A 62 kg patrol robot needs the floor and both end walls of its tub in one piece, between side walls that stand 151.4 mm apart inside, 592 long and 190 high; spray and grit hit it, and 120 are needed a year. Heights count from the floor's underside: a battery of 104 × 62 mm slides in through the front wall, centred at 101.3, with M4 screws on 120 × 56; each end wall takes a bumper beam on two M6 bolts, 100 apart at 31.5, and half the robot's weight when it is carried; the rear wall takes a charging block at 100, with M4 screws 108 apart and two cables 48 apart. Drive motors, 60 square and 175 long, leave downwards one at a time, centred 186 ahead of the middle, and a lift motor of 128 × 40 leaves 180 behind it.

Three walls in one piece suggest a single strip bent up twice, so only the long edges need welding to the side walls. I choose S235, 2.28 mm thick, laser-cut and bent at an inside radius of 3: it welds easily and holds clinch nuts.

The battery's opening is 106 × 64, 1 mm clear all round, with four clinch nuts for its flange. Holes of 8 in both end walls centre M6 weld nuts for the bumper beams, which pass on about 300 N an end in carrying. The rear wall has two clinch nuts for the charging block and two 9 mm holes for bushed cables.

Two floor openings of 180 × 124 pass the motors. They lie 186 either side of the middle, so one cover fits both, and 192 mm of floor stays between them. Eight M4 clinch nuts surround each. The strips beside the openings are only 13.7 wide, but the welded side walls stiffen them. Powder coat follows welding.

The part in FreeCAD (millimetres):

```python
"""Belly pan. Floor and both end walls, welded between the side walls.

x is forward and z is up; z counts from the ground, so the floor's underside lies at z = 65.
"""

import FreeCAD as App
import Part
from FreeCAD import Vector

BUMPER_Z = (85, 108)
STEEL, STEEL_R = 2.28, 3  # sheet and its bend radius
TUB_HALF, TUB_END, TUB_Z = 78, 296, (65, 255)
TUB_IN = TUB_HALF - STEEL
SHELF_Z = 133
SHELF_TOP = SHELF_Z + STEEL
BATTERY_SIZE = (280, 104, 62)
BATTERY_SCREWS = (120, 56)
BATTERY_Z = SHELF_TOP + BATTERY_SIZE[2] / 2
BELLY_X = 186
BELLY_OPENING = (180, 124)
BELLY_SCREWS = [(x, y) for x in (-80, 0, 80) for y in (-69, 69)] + [(-97, 0), (97, 0)]
BUMPER_BOLT_Y = 50
CONTACT_Z, CONTACT_Y, CONTACT_SCREW_Y = 165, 24, 54
BUSH_HOLES = (9, 20)
CLINCH = {4: 5.4, 5: 6.4}  # holes for clinch nuts


def both_sides(half):
    """A symmetric outline or pattern from its half, given from the bottom up."""
    return [*half, *[(-y, z) for y, z in half[::-1] if y]]


def corners(size, inset):
    return [(sx * (size[0] / 2 - inset), sy * (size[1] / 2 - inset)) for sx in (1, -1) for sy in (1, -1)]


def wall_holes(x, points, d):
    """Holes through the end wall whose outer face lies at x, at points (y, z)."""
    inward = Vector(-1 if x > 0 else 1, 0, 0)
    return [Part.makeCylinder(d / 2, STEEL, Vector(x, y, z), inward) for y, z in points]


def trough(end, bottom, radius):
    """A block across the tub with its two lower edges rounded."""
    block = Part.makeBox(2 * end, 2 * TUB_IN, TUB_Z[1] - bottom, Vector(-end, -TUB_IN, bottom))
    bends = [
        e for e in block.Edges
        if abs(e.CenterOfMass.z - bottom) < 1e-6 and abs(abs(e.CenterOfMass.x) - end) < 1e-6
    ]
    return block.makeFillet(radius, bends)


def opening(size, corner, radius):
    """A sheet-thick block with rounded corners."""
    block = Part.makeBox(*size, corner)
    return block.makeFillet(radius, [e for e in block.Edges if abs(e.Length - STEEL) < 1e-6])


def battery_opening():
    width, height = BATTERY_SIZE[1] + 2, BATTERY_SIZE[2] + 2
    return opening((STEEL, width, height), Vector(TUB_END - STEEL, -width / 2, BATTERY_Z - height / 2), 6)


def belly_opening(x):
    length, width = BELLY_OPENING
    return opening((length, width, STEEL), Vector(x - length / 2, -width / 2, TUB_Z[0]), 10)


def belly_screws():
    return [(end * BELLY_X + x, y) for end in (1, -1) for x, y in BELLY_SCREWS]


pan = trough(TUB_END, TUB_Z[0], STEEL_R + STEEL).cut(trough(TUB_END - STEEL, TUB_Z[0] + STEEL, STEEL_R))

cuts = []
for wall in (TUB_END, -TUB_END):
    cuts += wall_holes(wall, both_sides([(BUMPER_BOLT_Y, sum(BUMPER_Z) / 2)]), 8)
cuts.append(battery_opening())
cuts += wall_holes(TUB_END, [(y, BATTERY_Z + z) for y, z in corners(BATTERY_SCREWS, 0)], CLINCH[4])
cuts += wall_holes(-TUB_END, both_sides([(CONTACT_SCREW_Y, CONTACT_Z)]), CLINCH[4])
cuts += wall_holes(-TUB_END, both_sides([(CONTACT_Y, CONTACT_Z)]), BUSH_HOLES[0])
cuts += [belly_opening(x) for x in (BELLY_X, -BELLY_X)]
cuts += [Part.makeCylinder(CLINCH[4] / 2, STEEL, Vector(x, y, TUB_Z[0])) for x, y in belly_screws()]

result = pan.cut(cuts)
Part.show(result)
```
